Behind the decorative front of a nightstand's shallow drawer, this wall closes the box and takes the pull on the handle, up to 150 N. It stands between side walls 108 mm high and 414 mm apart, with 6 x 30 mm dowels that enter 8 mm into those, 34 and 82 mm above the lower edge. A 6 mm floor has its underside at 10 mm and reaches 5.5 mm into the wall. The decorative front lies flat against the outer face and has screw pilots at the same two heights, 160 mm either side of the middle, for 3.5 mm screws with 12 mm washers under their heads; it must shift about 1 mm each way for lining up. The handle's M4 x 20 screw comes from inside, on the middle line at 67 mm, with 1.9 mm of washers, 12 mm across. The handle bears on the outer face through a steel washer 12 mm across and 1 mm thick, so its thread begins 1 mm ahead of that face, and the preload is 1,000 N. 3,000 a year.

Routed 12 mm MDF, 414 x 108 mm, gives room for a 6 mm dowel in the end and for a floor groove 6.4 mm wide and 6 mm deep. The dowel holes are 23 mm deep, which takes the remaining 22 mm of each dowel.

The four front screws and the handle screw pass through 6 mm holes. Round the M4 screw that leaves 1 mm each way, so the decorative front can be lined up before tightening, and the 12 mm washers still cover the holes.

At the handle I sink a recess 14 mm across and 3 mm deep into the inner face. The screw then reaches 20 - 1.9 - 9 - 1 = 8.1 mm into the handle, two diameters; without the recess it would be 5.1 mm. The washer presses on 85 mm² of board, so 1,000 N makes 12 MPa, which needs a torque limit at assembly: 0.2 x 4 mm x 1,000 N = 0.8 N m.

The part in FreeCAD (millimetres):

```python
"""Upper inner front. It lies on its outer face, and y runs up from its lower edge."""

import FreeCAD as App
import Part
from FreeCAD import Vector

WIDTH = 500
HEIGHT = 640
GLASS = 3
BOARD = 15
RAIL_Z = 459
OPENING = WIDTH - 2 * (GLASS + BOARD)
TOP_Z = HEIGHT - GLASS - BOARD
DOWEL_D = 6
DOWEL_L = 30
DOWEL_IN_BOX = 8
BOX_EDGE_BORE = (DOWEL_D, DOWEL_L - DOWEL_IN_BOX + 1)
WIDE_HOLE = 6  # leaves room to line up the drawer fronts
SLIDE_DEEP = 12.7
SLIDE_SPACE = SLIDE_DEEP + 0.3  # a drawer slide's thickness, and room for paint and board tolerance
BOX_W, BOX_T = OPENING - 2 * SLIDE_SPACE, 12  # the box's outside width, and its walls' thickness
END_W = BOX_W - 2 * BOX_T
GROOVE_Y = 10
GROOVE_W = 6.4
GROOVE_DEEP = 6
FRONT_SCREW_X = 160
ROW_LOW, ROW_HIGH = 34, 26  # a box's dowels and screws, from its lower and upper edge
PULL_RISE = 4  # above the middle of the front
PULL_RECESS = (14, 3)


class Drawer:
    def __init__(self, sill, head, box_z, box_h):
        self.sill = sill  # lower and upper edge of its opening
        self.head = head
        self.box_z = box_z
        self.box_h = box_h

    @property
    def front_z(self):
        return (self.head + self.sill) / 2

    @property
    def pull_z(self):
        return self.front_z + PULL_RISE

    @property
    def rows(self):
        return ROW_LOW, self.box_h - ROW_HIGH

    @property
    def front_screws(self):
        return [(s * FRONT_SCREW_X, y) for s in (-1, 1) for y in self.rows]


UPPER = Drawer(RAIL_Z + BOARD, TOP_Z, box_z=485, box_h=108)


def bore_ends(panel, length, thickness, ys, d, depth):
    """Blind holes along the middle of both ends of a panel."""
    holes = [
        Part.makeCylinder(d / 2, depth, Vector(s * length / 2, y, thickness / 2), Vector(-s, 0, 0))
        for s in (-1, 1)
        for y in ys
    ]
    return panel.cut(holes)


def box_wall(length, height):
    wall = Part.makeBox(length, height, BOX_T, Vector(-length / 2, 0, 0))
    groove = Part.makeBox(
        length, GROOVE_W, GROOVE_DEEP, Vector(-length / 2, GROOVE_Y, BOX_T - GROOVE_DEEP)
    )
    return wall.cut(groove)


def make_drawer_back(d):
    return bore_ends(box_wall(END_W, d.box_h), END_W, BOX_T, d.rows, *BOX_EDGE_BORE)


d = UPPER

pull_y = d.pull_z - d.box_z
recess_d, recess_deep = PULL_RECESS
holes = [
    Part.makeCylinder(WIDE_HOLE / 2, BOX_T, Vector(x, y, 0))
    for x, y in d.front_screws + [(0, pull_y)]
]
recess = Part.makeCylinder(recess_d / 2, recess_deep, Vector(0, pull_y, BOX_T - recess_deep))

front = make_drawer_back(d).cut(holes + [recess])

result = front
Part.show(result)
```
